This fixed axle carries the front wheel of a rubber track inside a fork. From its middle, the cheeks' inner faces are 41 mm to each side, with 11 mm holes for an M10 screw on the axis and a 1 mm shim inside each. Two sealed 6205 bearings (25 × 52 × 15 mm) have their outer faces at 32 mm, and loose spacers fill the space from there to 40 mm. The wheel turns and the inner rings stand still. Track tension and the drive's peak pull together load the wheel with up to 8 kN across the axis. Mud and water are constant, and the yearly need is 600.

Each bearing takes 4 kN, 16.5 mm in from the cheek, which makes 66 N m. At the bearing the section is 25 mm across with a 10 mm thread in it, so the stress is about 44 MPa. C45 has ample margin and cuts a clean thread.

A 30 mm collar, 34 mm long, sets the distance between the inner rings. The seats are 0.01 mm under 25 mm: the rings stand still, so a sliding fit is enough and the axle goes through them by hand.

The axle is 79.8 mm long, 0.1 mm short of the spacer at each end. The screws therefore clamp spacers, rings and collar as one stack, and the axle's ends never hold the cheeks off. Both ends are tapped M10, 24 mm deep, which leaves solid metal in the middle. It is all turning work, on bar sawn to length.

CAD program (CadQuery, mm):

```python
"""Idler axle."""

import cadquery as cq

PITCH = {3: 0.5, 4: 0.7, 5: 0.8, 6: 1, 8: 1.25, 10: 1.5, 12: 1.75, 16: 2, 20: 2.5}
LEAD = 0.5  # lead-in chamfer
HUB_HALF = 32
B6205 = (25, 52, 15)
SEAT_SLIP = 0.01
AXLE_THREAD, AXLE_DEPTH = 10, 24
SHIM = 1  # at each end of an axle: the wheel goes in with this play, and shims of 0.5 to 1.5 take it up
FORK_SPAN = 41


def both_ends(half):
    """A half section that is the same on both sides of z = 0."""
    return [*half, *[(r, -z) for r, z in half[::-1]]]


bearing = B6205
half = HUB_HALF
span = FORK_SPAN

r, floor, t, end = (bearing[0] - SEAT_SLIP) / 2, half - bearing[2], AXLE_THREAD / 2, span - SHIM - 0.1
core = t - PITCH[AXLE_THREAD] / 2
section = both_ends([
    (0, end - AXLE_DEPTH - 5 - 0.6 * core),
    (core, end - AXLE_DEPTH - 5),
    (core, end - AXLE_DEPTH),
    (t, end - AXLE_DEPTH),
    (t, end),
    (r - LEAD, end),
    (r, end - LEAD),
    (r, floor),
    (bearing[0] / 2 + 2.5, floor),
])

result = cq.Workplane("XZ").polyline(section).close().revolve(360, (0, 0, 0), (0, 1, 0))
```
